A lamp's shade is clamped along a hollow stem, and needs a firm shoulder to be clamped against. The stem has a flange 11.3 mm across and 1.2 mm thick, no larger because it must first pass through a narrow joint; beyond the flange the stem is 10 mm across, with an M10 thread at its end. The shoulder is added afterwards, from the thread's end. On its far side, 3 mm from the flange's rear face, lies a soft zinc washer, 16 mm across, its 10.3 mm hole keyed to the stem by two flats 8.7 mm apart. A nut clamps the stack, and the shade can put about 1.1 N·m of bending on it. The piece is seen, indoors; 5,000 a year.

The flange alone would bear on the zinc washer over a ring only 0.5 mm wide except at the hole's flats, about 23 mm² in all. A loose collar of 13 mm adds two thirds to that, for some 39 mm² inside its chamfer.

It slips over the thread with a 10.1 mm bore and drops onto the flange, which enters a counterbore 11.4 mm across and 1.2 mm deep. The flange is hidden, the collar is centred, and 1.8 mm of solid metal carries the clamp force. The counterbore's wall is 0.8 mm thick, still easy to turn.

The collar is 3 mm thick, so its rear lies flush with the flange. Both outer edges have 0.3 mm chamfers. It is turned, drilled and counterbored from C360 bar and plated dark. It needs no thread or key of its own, since the nut holds it.

The model, in CadQuery:

```python
"""Stem collar."""

import cadquery as cq

STEM_THREAD = (10, 1)
EDGE = 0.3
STEM_COLLAR_D = 13
STEM_COLLAR_T = 3
STEM_FLANGE_D, STEM_FLANGE_T, COLLAR_PLAY = 11.3, 1.2, 0.1  # the flange passes the narrow joint

collar = (
    cq.Workplane("XY")
    .circle(STEM_COLLAR_D / 2)
    .extrude(STEM_COLLAR_T)
    .edges("%CIRCLE")
    .chamfer(EDGE)
    # slips over the thread and seats on the stem's flange
    .faces("<Z")
    .workplane()
    .cboreHole(STEM_THREAD[0] + COLLAR_PLAY, STEM_FLANGE_D + COLLAR_PLAY, STEM_FLANGE_T)
)

result = collar
```
